Holds a frameless 2 kW motor on an oil-filled gearbox. Datum: the gearbox's mounting face; distances run away from it.

- Gearbox: 46 mm socket, 9 deep; six M5 threads on a 146 mm circle, from 30°.
- The finished motor passes through a 160 mm bore.
- Shaft seal 19 x 35 x 7, fitted last from the gearbox side. Leaked oil must not reach the bearing.
- Bearing 6204 (47 x 14), from 8 to 22 mm; it must slide.
- Steel stator: 115 across, from 36 to 111 mm; windings 108 across, 12 mm longer at each end. It must stay gripped at 155 °C. A groove at 195 degrees takes a 4 mm pin.
- End shield at 130 mm: 136 across, four M4 screws on a 124 mm circle, from 45°. It carries the rear bearing, and is centred by a 114.72 mm skirt that enters the housing's bore down to 111.2 mm.
- Shield's lead holes: 10 across, radius 57, at ±8.5° and ±25.5°.
- Straight down: +112.5° or -112.5°, by the machine's side.
- Torque: 22 N m peak.
- 240 a year.

Heat and alignment point to one aluminium piece. I turn it from 6061-T6, with stator seat and bearing seat cut in one set-up so that the rotor runs true.

Aluminium outgrows steel by about 11e-6 x 135 K x 115 mm = 0.17 mm at 155 °C. A bore 0.18 mm undersize would keep only 0.01 mm of grip there, less than the tolerance of such a bore (0.035 mm at IT7), and some stators would come loose. The stator bore is therefore finished 0.20 to 0.23 mm under the measured stator, which leaves 0.03 to 0.06 mm of grip at 155 °C. It is drawn in the middle of that, 114.785 mm for a 115 mm stator, and the shield's 114.72 mm skirt enters it with 0.065 mm to spare. The housing is shrunk on hot: at 150 °C it has grown by about 0.35 mm, and slips over the cold stator. A radial pin hole clocks the stack.

The body is 136 mm across. Its 156 mm flange still passes the 160 mm bore and leaves room for the M5 heads outside the body. A 45.96 mm spigot centres the motor, and its groove takes a 43 x 2 O-ring.

The seal sits in the spigot against a 1.5 mm shoulder. Behind it, two 6 mm weep holes lead oil out ahead of the bearing. There are two, at mirrored angles, so that one points down on either side of the machine.

The bearing seat is 47.02 mm, a sliding fit. Four flutes at the open end let the leads out.

The part in FreeCAD (millimetres):

```python
"""Motor housing."""

import math
import FreeCAD as App
import Part
from FreeCAD import Vector

SIDES = (-1, 1)  # right and left, or front and rear
CLEAR = {3: 3.4, 4: 4.5, 5: 5.5, 6: 6.6, 8: 9, 10: 11}  # clearance holes for screws
PILOT_PLAY = 0.04  # comes off a spigot
LEAD_IN = 0.5
B6204 = (20, 47, 14)
DRIVE_TILT = 67.5  # the motor's leads lie this far ahead of upright
MOTOR_D, MOTOR_L, MOTOR_WALL, SPIGOT = 136, 130, 22, (46, 8)
MOTOR_FLANGE = (156, 10)
MOTOR_PCD = 146
MOTOR_SCREWS = 6
SEAL = (19, 35, 7)
SEAL_SHOULDER = (24, 1.5)
WEEP_D, WEEP_Z = 6, 4  # oil that passes the seal runs out ahead of the bearing; on either side of the machine one of the two holes points down
O_RING, O_GROOVE, O_RING_Z = (43, 2), 2.6, -4.5  # on the spigot, squeezed by a quarter
FLOAT_PLAY = 0.02
STATOR_D = 115
STACK_Z = 36
STACK_L = 75
WINDING_ROOM = 111
STATOR_GRIP = 0.215  # finish the bore 0.20 to 0.23 under the measured stator: the housing is shrunk on at 150 C, and still grips with both at 155 C
STATOR_PIN = (4, 14)
STATOR_PIN_TURN = 195
LEAD_R, LEAD_ANGLES, LEAD_HOLE, FLUTE_DEEP = 57, (-25.5, -8.5, 8.5, 25.5), 10, 18  # three phases and the thermistor leave along the axis, within the housing's diameter
SHIELD_PCD = 124
SHIELD_SCREWS = 4
RELIEF_D = 40


def polar(radius, angle):
    return radius * math.cos(math.radians(angle)), radius * math.sin(math.radians(angle))


def bolt_circle(diameter, count, start=0):
    return [polar(diameter / 2, start + 360 * k / count) for k in range(count)]


def rims(part, *places):
    """The circular edges about z at the given (diameter, z)."""
    return [e for e in part.Edges if isinstance(e.Curve, Part.Circle) and any(abs(2 * e.Curve.Radius - d) < 0.1 and (e.Curve.Center - Vector(0, 0, z)).Length < 0.01 for d, z in places)]


def ring(bore, outside, height, z):
    return Part.makeCylinder(outside / 2, height, Vector(0, 0, z)).cut(Part.makeCylinder(bore / 2, height, Vector(0, 0, z)))


def outward(radius, angle, z):
    """A place at the given radius, with its z axis pointing away from the housing's axis."""
    turn = App.Placement(Vector(0, 0, 0), App.Rotation(Vector(0, 0, 1), angle))
    return turn * App.Placement(Vector(radius, 0, z), App.Rotation(Vector(0, 1, 0), 90))


def radial_hole(place, diameter, depth):
    """A drill that goes inward from the place."""
    return Part.makeCylinder(diameter / 2, depth, Vector(0, 0, -depth)).transformed(place.toMatrix())


def motor_screw_places():
    return bolt_circle(MOTOR_PCD, MOTOR_SCREWS, 30)


def lead_places():
    return [polar(LEAD_R, angle) for angle in LEAD_ANGLES]


def stator_pin_place():
    """On the housing's outside, looking outward."""
    return outward(MOTOR_D / 2, STATOR_PIN_TURN, STACK_Z + STACK_L / 2)


spigot, seat, bore = SPIGOT[0] - PILOT_PLAY, B6204[1] + FLOAT_PLAY, STATOR_D - STATOR_GRIP
housing = Part.makeCylinder(MOTOR_D / 2, MOTOR_L)
housing = housing.fuse(Part.makeCylinder(MOTOR_FLANGE[0] / 2, MOTOR_FLANGE[1]))
housing = housing.fuse(Part.makeCylinder(spigot / 2, SPIGOT[1], Vector(0, 0, -SPIGOT[1]))).removeSplitter()
for diameter, floor in ((bore, STACK_Z), (WINDING_ROOM, MOTOR_WALL), (seat, MOTOR_WALL - B6204[2]), (RELIEF_D, SEAL[2] + SEAL_SHOULDER[1] - SPIGOT[1])):
    housing = housing.cut(Part.makeCylinder(diameter / 2, MOTOR_L - floor, Vector(0, 0, floor)))
for diameter, depth in ((SEAL_SHOULDER[0], SPIGOT[1] + MOTOR_L), (SEAL[1], SEAL[2])):
    housing = housing.cut(Part.makeCylinder(diameter / 2, depth, Vector(0, 0, -SPIGOT[1])))
housing = housing.removeSplitter()
housing = housing.makeChamfer(LEAD_IN, rims(housing, (spigot, -SPIGOT[1]), (SEAL[1], -SPIGOT[1]), (MOTOR_FLANGE[0], 0), MOTOR_FLANGE, (MOTOR_D, MOTOR_L), (bore, MOTOR_L), (seat, MOTOR_WALL)))
housing = housing.cut(ring(O_RING[0], MOTOR_D, O_GROOVE, O_RING_Z - O_GROOVE / 2))

holes = [Part.makeCylinder(CLEAR[5] / 2, MOTOR_FLANGE[1], Vector(x, y, 0)) for x, y in motor_screw_places()]
holes += [radial_hole(outward(MOTOR_FLANGE[0] / 2, s * (180 - DRIVE_TILT), WEEP_Z), WEEP_D, (MOTOR_FLANGE[0] - SEAL[1]) / 2) for s in SIDES]
holes += [Part.makeCylinder(4 / 2, 13, Vector(x, y, MOTOR_L - 13)) for x, y in bolt_circle(SHIELD_PCD, SHIELD_SCREWS, 45)]
holes += [Part.makeCylinder(LEAD_HOLE / 2, FLUTE_DEEP, Vector(x, y, MOTOR_L - FLUTE_DEEP)) for x, y in lead_places()]
holes.append(radial_hole(stator_pin_place(), *STATOR_PIN))
for hole in holes:
    housing = housing.cut(hole)

result = housing.removeSplitter()
Part.show(result)
```
